- Holds the stiffened end of a four-way flat lead upright, where it comes up through a circuit board and is soldered.
- Heights are from the steel plate under the board. Board: underside at 1.5 mm, top at 2.7 mm.
- The lead comes through a slot 12 × 1.6 mm with round ends.
- Lead: 9.6 mm wide, 0.3 mm thick with its stiffener, glued to one face of this part; its end stands at 4.3 mm.
- A plastic holder fills the space between plate and board, and can be recessed to suit.
- Load: handling and the light pull of the lead. No screw or solder may be needed to hold the part.
- 500,000 a year; car interior, -20 to +70 °C.

The part is a flat backing plate, so one blanking stroke in galvanised steel makes it. At 1 mm thick, with the 0.3 mm lead on its face, it takes up 1.3 mm of the 1.6 mm slot.

The board itself holds it. The foot is 13 mm long, 1 mm more than the slot, and 1.4 mm high, so it is shut in the 1.5 mm under the board and cannot come up.

Above the foot the plate is 10.4 mm wide. That is the slot's straight length, 12 - 1.6, so its square edges stay out of the round ends, and it backs the lead's full 9.6 mm. This width goes up to 4.5 mm, just past the lead's end. A 4 mm wide tongue continues to 6 mm. The corners are rounded by 0.3 to 0.5 mm.

CAD program (FreeCAD, mm):

```python
"""Board tab, drawn lying flat: y is the height above the steel plate, z runs through the thickness."""

import FreeCAD as App
import Part
from FreeCAD import Vector

DECK_T = 1


def mirrored(points):
    return [(-x, *rest) for x, *rest in points[::-1]]


TAB_W = 10.4

TAB_FOOT = 13  # longer than the board's slot, so that the board keeps it in
TAB_SIDE = [(TAB_FOOT / 2, 0, 0.5), (TAB_FOOT / 2, 1.4, 0.5), (TAB_W / 2, 1.4, 0.3), (TAB_W / 2, 4.5, 0.5), (2, 4.5, 0.5), (2, 6, 0.5)]
TAB = TAB_SIDE + mirrored(TAB_SIDE)

outline = Part.makePolygon([Vector(x, y, 0) for x, y, _ in TAB + TAB[:1]])
tab = Part.Face(outline).extrude(Vector(0, 0, DECK_T))
for x, y, radius in TAB:
    corner = Vector(x, y, DECK_T / 2)
    edge = min(tab.Edges, key=lambda e: e.CenterOfMass.distanceToPoint(corner))
    tab = tab.makeFillet(radius, [edge])

result = tab
Part.show(result)
```
